- Lower leg of a walking robot: knee axis at x = 0, middle of the foot at x = 275.
- At the knee it meets a crank's face, z = 0. That face has a 28 mm recess 2.5 mm deep, and six screws, M5, come through it on a 23 mm radius at 20°, 60°, 100°, 200°, 240° and 280°. It has a hole for a 5 mm dowel at -30°.
- The thigh turns just below: beyond 36 mm radius, stay above z = 1.5.
- Round the crank, flush with its face, lies the knee's ball bearing, 60 mm inside and 78 mm outside. The part holds its inner ring and must not touch the outer one.
- On the far side, at z = 29, a wheel motor or a sliding disc is held by up to eight M4 screws on a 36 mm radius.
- The foot has a pocket 30.6 mm wide and takes two M5 screws, at x = 258 and 281.
- Knee torque peaks at 130 N m.
- Eight yearly, for use on ice.

This is a bending arm, so I want metal at its edges. The body is an open box 25 mm deep with 3 mm side walls, a 2 mm floor and three bays of crossed ribs. A sheet lid closes it.

Where the hub ends, the knee's 130 N m has dropped to about 101 N m. The walls and floor there see 101,000 × 20.5/61,000 = 34 MPa without the lid. The box widens from 38 mm at the knee line to 50 mm near the foot.

The hub is 108 mm across. A shoulder of 32 mm radius reaches down to the crank and laps 2 mm over the bearing's inner ring, while the rest stays 1 mm above the thigh. Its floor is 9 mm thick for the M5 threads, and eight M4 threads stand in a ring above. At the other end a tongue 30 mm wide and 12.5 mm thick slides into the foot.

All pockets open to one side, so 7075 plate needs two set-ups, the second for the shoulder and spigot.

The part in CadQuery (millimetres):

```python
"""Short shank. The crank's face lies on z = 20 here, so all heights are 20 mm more than in the brief."""

from math import cos, radians, sin
import cadquery as cq

SHORT_SHANK = 275  # knee to the middle of the foot
PITCH = {3: 0.5, 4: 0.7}
SLIP = 0.015  # off the radius of a spigot or a bonded seat
CORNER = 4.2  # milled inside corners
OUTPUT_BOLT_R = 23
OUTPUT_SPREAD = 40
OUTPUT_DOWEL = 5
PILOT_R = 14
PILOT_H = 2
NECK_BLEND = 15
SHELL_T = 20
KNEE_IN = 30
ROCKER_PHASE = 60  # degrees from the shank to the crank's throw; the crank's holes turn with it
SHANK_Z = 22.5
SHANK_TOP = 47.5
SHANK_HUB_R = 54
SHANK_WALL = 3
SHANK_HALF = {SHORT_SHANK: (19, 25)}
HUB_FLOOR, DISC_BOLT_R, TONGUE_TOP, TONGUE_HALF, TONGUE_END = 29, 36, 35, 15, 18
FOOT_BACK = 30
FOOT_SCREWS = [(-17, 0), (6, 0)]


def polar(radius, angle):
    return (radius * cos(radians(angle)), radius * sin(radians(angle)))


def above(z):
    return cq.Workplane("XY", origin=(0, 0, z))


def lattice(x0, x1, half0, half1, bays, z, rib=3):
    """The pockets between crossed ribs, in a strip that widens from half0 to half1."""
    def at(k, side):
        return (x0 + (x1 - x0) * k / bays, side * (half0 + (half1 - half0) * k / bays + rib / 2))

    cells = [[at(0, -1), at(0.5, 0), at(0, 1)], [at(bays, 1), at(bays - 0.5, 0), at(bays, -1)]]
    cells += [[at(k, -1), at(k + 0.5, 0), at(k, 1), at(k - 0.5, 0)] for k in range(1, bays)]
    cells += [[at(k, side), at(k + 1, side), at(k + 0.5, 0)][::-side] for k in range(bays) for side in (-1, 1)]
    return [
        above(z).polyline(cell).close().offset2D(-rib / 2).extrude(SHANK_TOP).edges("|Z").fillet(CORNER)
        for cell in cells
    ]


def spoked_well(bore, radius, z):
    """Four pockets round a boss."""
    return (
        above(z).circle(radius).circle(bore).extrude(SHANK_TOP)
        .cut(above(z).rect(3 * radius, 4).extrude(SHANK_TOP))
        .cut(above(z).rect(4, 3 * radius).extrude(SHANK_TOP))
        .edges("|Z").fillet(CORNER)
    )


OUTPUT_BOLTS = [polar(OUTPUT_BOLT_R, way + k * OUTPUT_SPREAD) for way in (0, 180) for k in (-1, 0, 1)]
OUTPUT_PIN = (0, OUTPUT_BOLT_R)

length = SHORT_SHANK

(root, tip), end = SHANK_HALF[length], length - FOOT_BACK
# Where the lattice begins and ends, and its number of crosses
first, last, bays = SHANK_HUB_R + 7, end - 9, 3
lid_screws = [(last + 4, 0), (first + (last - first) * 1.5 / bays, 0)]

shank = (
    above(SHANK_Z).circle(SHANK_HUB_R).extrude(SHANK_TOP - SHANK_Z)
    .union(
        above(SHANK_Z)
        .polyline([(0, -root), (end, -tip), (end, tip), (0, root)]).close()
        .extrude(SHANK_TOP - SHANK_Z)
    )
    .edges("|Z")
    .edges(cq.selectors.BoxSelector((40, -30, SHANK_Z), (SHANK_HUB_R, 30, SHANK_TOP)))
    .fillet(NECK_BLEND)
)

tongue_length = length + TONGUE_END - (end - 5)
tongue = (
    above(SHANK_Z)
    .center(end - 5 + tongue_length / 2, 0)
    .rect(tongue_length, 2 * TONGUE_HALF)
    .extrude(TONGUE_TOP - SHANK_Z)
    .union(above(SHANK_Z).center(end - 2.5, 0).rect(5, 2 * (tip - 1)).extrude(TONGUE_TOP - SHANK_Z))
    .edges("|Z")
    .filter(lambda e: abs(abs(e.Center().y) - TONGUE_HALF) < 0.01 and e.Center().x > end - 1)
    .fillet(CORNER)
)
shank = (
    shank.union(tongue)
    .union(above(SHELL_T).circle(KNEE_IN + 2).extrude(SHANK_Z - SHELL_T))
    .union(above(SHELL_T - PILOT_H).circle(PILOT_R - SLIP).extrude(PILOT_H))
)

halves = [root + (tip - root) * x / end - SHANK_WALL for x in (first, last)]
for pocket in lattice(first, last, *halves, bays, SHANK_Z + 2):
    shank = shank.cut(pocket)
shank = shank.cut(above(HUB_FLOOR).circle(DISC_BOLT_R - 4).extrude(SHANK_TOP))
shank = shank.cut(spoked_well(DISC_BOLT_R + 4, SHANK_HUB_R - SHANK_WALL, SHANK_Z + 3))

hub = above(HUB_FLOOR).transformed(rotate=(0, 0, ROCKER_PHASE))
shank = shank.copyWorkplane(hub).pushPoints(OUTPUT_BOLTS).hole(5, HUB_FLOOR - SHELL_T)
shank = (
    shank.copyWorkplane(hub)
    .pushPoints([(OUTPUT_PIN[0], -OUTPUT_PIN[1])])
    .hole(OUTPUT_DOWEL, HUB_FLOOR - SHELL_T)
)

# Blind taps: the thread, then the drill that goes ahead of it
for d, depth in ((4, 10), (4 - PITCH[4], 10 + 2 * PITCH[4])):
    shank = shank.copyWorkplane(above(SHANK_TOP)).polarArray(DISC_BOLT_R, 0, 360, 8).hole(d, depth)
for d, depth in ((3, 8), (3 - PITCH[3], 8 + 2 * PITCH[3])):
    shank = shank.copyWorkplane(above(SHANK_TOP)).pushPoints(lid_screws).hole(d, depth)

shank = (
    shank.copyWorkplane(above(TONGUE_TOP))
    .pushPoints([(length + x, y) for x, y in FOOT_SCREWS])
    .hole(5, TONGUE_TOP - SHANK_Z)
)

result = shank
```
